Between a drone's flight controller and the flat deck that carries it, something must hold the controller down and soften vibration from rotors turning at 2,500 to 3,300 rpm with two blades each. The controller weighs 87 g and has a flat base of 48 x 72.6 mm, whose edges should stay free so that fingers can get under it; the space is dry, and 2,000 are needed a year.

Four cubes of self-adhesive foam are meant to do both jobs, holding and damping, with no screws to carry vibration past them. The part is one of these cubes, and four to a controller make 8,000 a year. They are die-cut, since the outline is a plain square and the thickness comes with the sheet, and each set of four stays on one liner, which keeps their centres 34 x 58.6 mm apart until they are stuck on.

The cubes measure 10 mm and stand under the corners of the controller, 2 mm inside its base, so the edges stay free for lifting it off. Corners have a 1 mm radius, which leaves no sharp point to peel first. The area of about 400 mm² carries 0.85 N, or 2.1 kPa, so weight alone squeezes a foam of 50 kPa modulus by only 0.4 mm. A jolt of 5 g pulls at the bond with 4.3 N, or 11 kPa, which a common acrylic adhesive bears.

The foam is a soft one of 50 kPa modulus. A 3 mm sheet of it under the whole base would be too stiff for so light a controller: it resonates at about 120 Hz, which amplifies the 83 to 110 Hz blade passing, and only a foam below 12 kPa would soften all of it. The cubes have a stiffness of 50 kPa x 400 mm² / 10 mm = 2 N/mm, which brings the up-and-down resonance to about 24 Hz, low enough to soften all of the blade passing. How much they take out of it, and of the rotors' own 42 to 55 Hz, depends on the foam grade and has to be tested. Sideways the cubes give more easily, and the controller sways at roughly 10 Hz; whether the flight control puts up with that has to be tested too.

On the cubes the controller stands 7 mm higher than on a 3 mm sheet, which still leaves about 7 mm to the canopy above it. The designer of its three leads is asked to make each 10 mm longer, since a taut lead would carry vibration past the foam.

The part in FreeCAD (millimetres):

```python
"""Damping pad, one of four under the controller's corners."""

import FreeCAD as App
import Part
from FreeCAD import Vector

PAD_W, PAD_T = 10, 10  # small and tall, as a full sheet is too stiff for so light a controller


pad = Part.makeBox(PAD_W, PAD_W, PAD_T, Vector(-PAD_W / 2, -PAD_W / 2, 0))
upright = [e for e in pad.Edges if abs(e.CenterOfMass.z - PAD_T / 2) < 1e-6]
pad = pad.makeFillet(1, upright)

result = pad
Part.show(result)
```
